The rear ball bearing of a servo motor must slide lengthwise, pushed by a 46 N spring washer, inside a cast aluminium bracket that would wear under it; this lining goes between them. Starting from the bracket's front face, the bracket offers a 31 mm JS6 bore, 9.2 mm deep to its floor, in a hub that is about 36 mm outside at the front and 37 mm at its root, while the steel bearing ring is 28 mm outside and 8 mm wide from the same face, with 1.2 mm behind it for the washer. The bearing carries 86 N across the axis, the bracket reaches about 95 °C, nothing else may hold the lining in place, and the yearly number is 30,000.

Steel suits the bearing: the ring can slide on it without wearing it as it would aluminium, and it grows with heat as the ring does. A bare aluminium bore would open by about 28 × 9e-6 × 75 = 0.02 mm more than the ring; the sleeve reduces that. The load is small, so mild steel S235 is enough. It is turned from tube, then ground inside and out in one holding to keep both faces concentric.

The outside is 31.05 mm, a 0.05 mm press. Heat takes about 0.02 mm of it, so the sleeve stays tight without a screw or adhesive. Pressing also closes the bore, which is therefore ground to 28.025 mm and ends near 28 mm, a close sliding fit.

The length of 9.2 mm fills the bracket's bore and covers bearing and washer. A long chamfer outside leads the rear end into the bracket, and a 0.4 mm chamfer inside the front end leads the bearing in.

CAD program (FreeCAD, mm):

```python
"""Bearing sleeve."""

import FreeCAD as App
import Part
from FreeCAD import Vector

LEAD_IN = 0.4
REAR_BEARING = (12, 28, 8, 17.1, 17.7)
LINING_D, LINING_PRESS, LINING_PLAY = 31, 0.05, 0.025  # steel sleeve for the rear bearing; pressing closes its bore to 28 H6
WAVE_GAP = 1.2
LINING_L = REAR_BEARING[2] + WAVE_GAP


def section(points):
    """Half a section (radius, z), to revolve about z."""
    corners = [Vector(x, 0, z) for x, z in points]
    return Part.Face(Part.makePolygon(corners + corners[:1]))


bore, r = (REAR_BEARING[1] + LINING_PLAY) / 2, (LINING_D + LINING_PRESS) / 2
sleeve = section([(bore + LEAD_IN, 0), (r, 0), (r, LINING_L - 2 * LEAD_IN), (r - LEAD_IN, LINING_L), (bore, LINING_L), (bore, LEAD_IN)]).revolve(Vector(0, 0, 0), Vector(0, 0, 1), 360)

result = sleeve
Part.show(result)
```
